The first nozzle of an air ejector turns compressed air into a fast jet. Three work side by side in one block. Distances run from the nozzle's inlet face.
- Feed: 5 bar, 6 bar at most; about 150 Nl/min through each nozzle at 5 bar.
- Seat: a counterbore 10.2 mm wide and 2 mm deep, then an 8 H7 bore up to 20.5 mm, where the suction chamber begins. No feed air may leak along the bore.
- A rubber gasket with a 9 mm wide window lies on the inlet face.
- The jet blows into a 4.2 mm throat whose mouth, 6.4 mm wide, stands at 30 mm. Suction air must get in between.
- The nozzle is pushed in from the feed side and comes out by hand for cleaning.
- 900 a year.

Flow fixes the throat. At 6 bar absolute, air passes about 67.5 Nl/min per mm², so a 1.7 mm throat, 2.27 mm², passes 153.

Behind the throat the jet opens to 2.2 mm. That area ratio of 1.67 expands the air to about 0.8 bar absolute, slightly below the atmosphere, which suits a suction chamber.

The body is 7.94 mm in the 8 mm bore, with a groove for an O-ring of 1.5 mm cord. A 9.6 mm head, 2 mm thick, stops it in the counterbore, and both feed pressure and gasket push it that way. The nose tapers to 4 mm and ends at 27 mm, leaving a 3 mm gap for the suction air.

Brass C360 cuts cleanly at these small bores. Seat, groove, throat and jet are turned in one chucking, so the jet runs true to the seat. The 3.5 mm feed bore follows from the head.

CAD program (FreeCAD, mm):

```python
"""Drive nozzle."""

import math
import FreeCAD as App
import Part
from FreeCAD import Vector

DRILL_POINT = 118
POINT = 0.5 / math.tan(math.radians(DRILL_POINT / 2))  # length of a drill's point for each mm of diameter
DRIVE_SEAT = 8
SLIP = 0.06
HEAD_D = 9.6
COLLAR_L = 2
DRIVE_L, DRIVE_NOSE, DRIVE_NOSE_L = 27, 4, 6
DRIVE_BORE, DRIVE_BORE_L, THROAT_D, JET_D, JET_L = 3.5, 21, 1.7, 2.2, 2.5
GROOVE_DEPTH = 1.2
GROOVE_W = 2
DRIVE_GROOVE = 8


def drilled_hole(d, depth, mouth, direction):
    """A blind hole from its mouth along direction that ends in the drill's point."""
    bore = Part.makeCylinder(d / 2, depth, mouth, direction)
    point = Part.makeCone(d / 2, 0, d * POINT, mouth + direction * depth, direction)
    return bore.fuse(point)


DRIVE_D = DRIVE_SEAT - SLIP


def turned():
    """The nozzle's outside with the groove for its O-ring, and the throat's bore right through; feed bore and jet are cut below."""
    shank_l = DRIVE_L - DRIVE_NOSE_L
    collar = Part.makeCylinder(HEAD_D / 2, COLLAR_L)
    shank = Part.makeCylinder(DRIVE_D / 2, shank_l - COLLAR_L, Vector(0, 0, COLLAR_L))
    nose = Part.makeCone(DRIVE_D / 2, DRIVE_NOSE / 2, DRIVE_NOSE_L, Vector(0, 0, shank_l))
    outside = collar.multiFuse([shank, nose]).removeSplitter()

    groove_base = Vector(0, 0, DRIVE_GROOVE)
    groove = Part.makeCylinder(HEAD_D / 2, GROOVE_W, groove_base).cut(
        Part.makeCylinder(DRIVE_SEAT / 2 - GROOVE_DEPTH, GROOVE_W, groove_base))
    throat = Part.makeCylinder(THROAT_D / 2, DRIVE_L)
    return outside.cut(groove).cut(throat)


nozzle = turned()
nozzle = nozzle.cut(drilled_hole(DRIVE_BORE, DRIVE_BORE_L, Vector(0, 0, 0), Vector(0, 0, 1)))
nozzle = nozzle.cut(drilled_hole(JET_D, JET_L, Vector(0, 0, DRIVE_L), Vector(0, 0, -1)))

result = nozzle.removeSplitter()
Part.show(result)
```
